- Product: the tilt linkage of a rock breaker. This eye is one of a pair at the fork end of a link that pushes the hammer round.
- Datum: the linkage's middle plane. A cylinder's rod eye fills 40 mm each side of it, and outer links begin at 122 mm. The eye sits between them and must turn freely.
- Pin: 65 mm. The linkage's standard bush is 80 mm outside and 68 mm long, with a 6 mm dust seal at each end.
- The link's side bar, 25 mm thick, is welded to the eye from 55 to 80 mm off the middle plane.
- Load: 132 kN along the link, pushing or pulling, with slow swinging.
- Grease must reach the bush from outside, in rock dust.
- 80 a year.

The room between the neighbours is 82 mm, so the eye is 80 mm long and keeps 1 mm free on each side. That is also exactly one bush and two seals, 68 + 12 mm. The 80 mm seat can therefore run straight through with no shoulder, and is bored from one side with a lead-in at both ends.

An outside diameter of 120 mm leaves a 20 mm wall. A grease hole takes 10 mm out of one side of the loaded section, so 132 kN gives 132,000 / (20 x 80 + 20 x 70) = 44 MPa. The bush carries about 30 MPa.

S355 hollow bar welds readily to the bar and wastes little in turning. The seat is finished after welding, because heat would pull it out of round. The M10 x 1 hole for the nipple enters at mid-length, square to the link.

The model, in build123d:

```python
"""H-link eye. The origin is at its mid-length on the pin's axis, 81 mm off the linkage's middle plane; z runs along the pin and x along the link."""

from collections import namedtuple
from build123d import *

Pivot = namedtuple("Pivot", "pin seat bush")
LINK_PIVOT = Pivot(65, 80, 68)
EYE_W = 80
LINK_BOSS_D = 120
NIPPLE_M10 = (10, 1)
H_EYE_GREASE = Pos(0, LINK_BOSS_D / 2) * Rot(-90, 0, 0)

with BuildPart() as part:
    Cylinder(LINK_BOSS_D / 2, EYE_W)
    with Locations(Pos(0, 0, EYE_W / 2), Rot(180, 0, 0) * Pos(0, 0, EYE_W / 2)):
        CounterSinkHole(LINK_PIVOT.seat / 2, LINK_PIVOT.seat / 2 + 1, EYE_W, 90)
    with Locations(H_EYE_GREASE):
        Hole(NIPPLE_M10[0] / 2, LINK_BOSS_D / 2)

result = part.part
```
